Three valve columns in a knee's hydraulic cylinder open at its underside, and each needs the same closure. Measure heights from that underside, where a bolted foot covers the holes.

- Bore: 7 mm, reamed, 8.9 mm deep, then 6.6 mm.
- Pressure: 200 bar from above.
- In one column a 5 mm ball seats upward with its centre 19.8 mm up. It may drop by 2 mm and no more. Its spring, 4.2 mm inside and 4.8 mm outside, is 9.6 mm long when fitted and must stand on the plug and stay central.
- In the other two columns a pressed valve seat ends 15.6 mm up. If it slips under 445 N, the plug must catch it within half a millimetre.
- It must come out again for service.
- 4,500 a year.

One shape can do both jobs, because the ball's limit and the seats' ends lie at nearly the same height. At 4,500 a year a single plain turned piece in 7075 is also the easiest to make and to stock.

The body is 6.97 mm in diameter and slides into the bore. A groove 2 mm wide leaves 1.2 mm of depth for an O-ring of 1.5 mm cord, squeezed by 20 %. The plug needs no thread to hold it: 20 MPa on 7 mm push with 770 N, and the foot takes that on the flat end.

The shoulder, 8.8 mm up, carries the spring. From it a 3.8 mm stem rises inside the coil with 0.2 mm of room all round, and keeps it straight. The stem ends 15.3 mm up, which stops the ball after 2 mm and lies 0.3 mm below the pressed seats. In the stem 445 N give only 39 MPa.

The flat end lies flush with the underside, and if it were plain it would offer nothing to grip when the plug has to come out for service. So it has a central M2.5 hole for a draw screw, drilled 2.05 mm wide and 6 mm deep and tapped 4 mm deep, which leaves 1 mm of wall under the groove.

The model, in CadQuery:

```python
"""Valve plug."""

import cadquery as cq
from math import radians, sqrt, tan

RUN = 0.03
BODY_BOTTOM = 7.5
STEM_BORE, CHECK_D, CHECK_ROOF, BALL_D, BALL_ROOF, BALL_LIFT = 4, 6.2, 28, 5, 48, 1.3
VALVE_PLUG_D = 7
SEAT_D = 6.6
SEAT_TOP = 32
POINT = tan(radians(31))  # a twist drill's cone: height over radius


def on_ball(ball, hole):
    """How far from a ball's centre the edge of a seat or spring with that bore lies."""
    return sqrt(ball**2 - hole**2) / 2


def seated(ball, chamber, hole):
    """A seated ball's centre, past the end of its drilled chamber."""
    return (chamber - hole) / 2 * POINT - on_ball(ball, hole)


SEATED_Z, EXTENSION_BALL_Z = BALL_ROOF + seated(BALL_D, CHECK_D, STEM_BORE), CHECK_ROOF + seated(BALL_D, SEAT_D, STEM_BORE)
FLEXION_BALL_Z, LOCK_BALL_Z = SEAT_TOP + on_ball(BALL_D, STEM_BORE), SEATED_Z - BALL_LIFT

CHECK_COIL_IN = 4.2
CHECK_SPRING_OFF = on_ball(BALL_D, CHECK_COIL_IN)
CHECK_SPRING_FITTED = LOCK_BALL_Z - FLEXION_BALL_Z - 2 * CHECK_SPRING_OFF
VALVE_FLOOR = EXTENSION_BALL_Z - CHECK_SPRING_OFF - CHECK_SPRING_FITTED


def groove(land, floor, ends):
    """Going down a turned piece."""
    return [(land, ends[1]), (floor, ends[1]), (floor, ends[0]), (land, ends[0])]


CHECK_LIFT, VALVE_PLUG_L, VALVE_PLUG_GROOVE = 2, VALVE_FLOOR - BODY_BOTTOM, (3, 5)
VALVE_PLUG_TOP, VALVE_STEM_D = EXTENSION_BALL_Z - BALL_D / 2 - CHECK_LIFT - BODY_BOTTOM, CHECK_COIL_IN - 0.4
# M2.5 for a draw screw, from the flat end up; the thread is drawn at its major diameter
DRAW_HOLE = [(2.5, 0), (2.5, 4), (2.05, 4), (2.05, 6), (0, 6 + 2.05 / 2 * POINT)]
VALVE_PLUG = [(0, VALVE_PLUG_TOP), (VALVE_STEM_D, VALVE_PLUG_TOP), (VALVE_STEM_D, VALVE_PLUG_L), (VALVE_PLUG_D - 0.6, VALVE_PLUG_L), (VALVE_PLUG_D - RUN, VALVE_PLUG_L - 0.8),
              *groove(VALVE_PLUG_D - RUN, VALVE_PLUG_D - 2.4, VALVE_PLUG_GROOVE), (VALVE_PLUG_D - RUN, 0), *DRAW_HOLE]

result = (
    cq.Workplane("XZ")
    .polyline([(d / 2, z) for d, z in VALVE_PLUG])
    .close()
    .revolve(360, (0, 0, 0), (0, 1, 0))
)
```
